At the end of a welding robot's wrist, a reducer stands proud of its housing. Spatter must not reach it or the gap round its output.

Heights from the reducer's mounting face, toward the tool:
- Housing: face at −3 mm, 96 mm across.
- Reducer: still part 93 mm across, from 0 to 12. Its output is 74 mm across and turns.
- Motor sleeve: its flange, also 93 mm across, lies between housing and reducer, from −3 to 0.
- Tool flange: 80 mm across, turns with the output, its back at 22.5.
- Six M4 screws on an 85 mm circle clamp the reducer to the housing. Your part goes under their heads, so it must pass their full clamping force to the reducer.

Peak torque through those screws is 60 N m. One per robot, 12 a year. The nozzle is about 0.4 m away.

The cap is a spatter guard and also the washer under six working screws, so it has to be metal. I turn it from 6061-T6 tube and drill the holes on the mill.

A skirt, 102 mm outside and 93.4 inside, slips over the reducer. It stops 0.3 mm short of the housing, so the lip inside lands on the reducer first and the clamping goes where it should.

That lip runs from 12 to 22 mm. Its 74.6 mm bore leaves 0.3 mm round the output, and the tool flange turns 0.5 mm above it. Spatter would have to turn a corner through two narrow gaps.

The screw heads lie partly under the tool flange, so they are sunk: 7.5 mm counterbores leave 5.5 mm of metal beneath them. The outer edge is bevelled, and a drilled mark shows the zero position. The six holes let the cap go on in six positions, 60° apart, so fit it with its mark facing the same way as the housing's own mark, though that one sits 62 mm nearer the forearm.

The model, in CadQuery:

```python
"""Wrist cap."""

import cadquery as cq

CLEAR = {3: 3.4, 4: 4.5, 5: 5.5, 6: 6.6, 8: 9, 10: 11, 12: 13.5, 16: 17.5}
ZERO_MARK = (3.5, 2.5)
WRIST_CASE_SCREWS = (85, 6, 30)  # circle, count, first angle
SLEEVE_FLANGE = 3
WRIST_PILOT = 74
ZERO_MARK_AT = (51, 0, 15)


def zero_mark():
    """Drilled marks on both links of a joint, which stand in line at its mastering position."""
    d, depth = ZERO_MARK
    return (
        cq.Workplane("XZ", origin=ZERO_MARK_AT)
        .polyline([(-depth, 0), (0.3 * d - depth, d / 2), (3, d / 2), (3, 0)])
        .close()
        .revolve(360, (0, 0), (1, 0))
    )


def make_wrist_cap():
    profile = [
        (93.4, 0.3 - SLEEVE_FLANGE),
        (102, 0.3 - SLEEVE_FLANGE),
        (102, 19),
        (98, 22),
        (WRIST_PILOT + 0.6, 22),
        (WRIST_PILOT + 0.6, 12),
        (93.4, 12),
    ]
    circle, count, first = WRIST_CASE_SCREWS
    return (
        cq.Workplane("XZ")
        .polyline([(d / 2, z) for d, z in profile])
        .close()
        .revolve(360, (0, 0), (0, 1))
        .copyWorkplane(cq.Workplane("XY", origin=(0, 0, 22)))
        .polarArray(circle / 2, first, 360, count)
        .cboreHole(CLEAR[4], 7.5, 22 - 17.5, depth=22 - 12)
        .cut(zero_mark())
    )


result = make_wrist_cap()
```
